Three spur gears in a row link the front motor to its leg, in a flat grease-filled case. Design its lid.

Datum is the first gear's axis; the others lie 62.5 and 125 mm along x. The case's rim is a long round-ended shape, 58 mm about the line between the outer axes. It has M6 threads at (-49, 0) and (174, 0), and at y ±49 beside each gear.

The middle gear turns on a fixed pin that the case floor holds at one end only. The lid must hold the other end, 12 mm across and turned to suit your thickness. At peak torque it pushes sideways there with 1.8 kN. The case is out in rain and spray, and must keep grease in. 200 a year.

This lid is a bearing support as well as a cover, so its thickness comes from the pin. I choose 5052 aluminium plate, 5 mm thick. The pin's 1.8 kN on 12 × 5 mm is 30 MPa, which the alloy carries easily. A 2 mm cover would see 75 MPa. It would bear that too, but the push changes sides whenever the drive reverses, and so thin a hole would wear sooner and let the gear lean.

The outline follows the case: 241 mm long and 116 mm wide, with round ends. It is laser-cut. The 12 mm hole at x 62.5 is drilled and reamed, because a laser-cut edge is too rough and tapered to locate a pin.

Eight 6.6 mm holes match the M6 threads. Their clearance lets the pin, not the screws, set where the lid lies. The flat underside and the pin's end take liquid sealant, so no groove is needed. The lid is tumbled and powder coated, with the 12 mm hole plugged and the underside masked. A coat 0.08 mm thick would narrow the hole by 0.16 mm and keep the pin out, and the sealant needs bare metal.

The part in FreeCAD (millimetres):

```python
"""Transfer lid."""

import FreeCAD as App
import Part
from FreeCAD import Vector

SIDES = (1, -1)
CLEAR = {3: 3.4, 4: 4.5, 5: 5.5, 6: 6.6, 8: 9, 10: 11, 12: 13}
GEAR_MODULE = 2.5
GEAR_TEETH = 25
GEAR_PITCH = GEAR_MODULE * GEAR_TEETH
TRANSFER_W = 116
TRANSFER_LID_T = 5
LID_EDGE = TRANSFER_W / 2 - 9
LID_SCREWS = [(-LID_EDGE, 0), (2 * GEAR_PITCH + LID_EDGE, 0), *[(k * GEAR_PITCH, s * LID_EDGE) for k in range(3) for s in SIDES]]
IDLER_TIP = 12


def holes(d, places, z0, z1):
    return [Part.makeCylinder(d / 2, z1 - z0, Vector(x, y, z0)) for x, y in places]


def transfer_plan():
    r = TRANSFER_W / 2
    length = 2 * GEAR_PITCH
    edges = [
        Part.LineSegment(Vector(0, -r, 0), Vector(length, -r, 0)).toShape(),
        Part.Arc(Vector(length, -r, 0), Vector(length + r, 0, 0), Vector(length, r, 0)).toShape(),
        Part.LineSegment(Vector(length, r, 0), Vector(0, r, 0)).toShape(),
        Part.Arc(Vector(0, r, 0), Vector(-r, 0, 0), Vector(0, -r, 0)).toShape(),
    ]
    return Part.Face(Part.Wire(edges))


p = transfer_plan().extrude(Vector(0, 0, TRANSFER_LID_T))
p = p.cut(holes(CLEAR[6], LID_SCREWS, 0, TRANSFER_LID_T))
p = p.cut(holes(IDLER_TIP, [(GEAR_PITCH, 0)], 0, TRANSFER_LID_T))

result = p
Part.show(result)
```
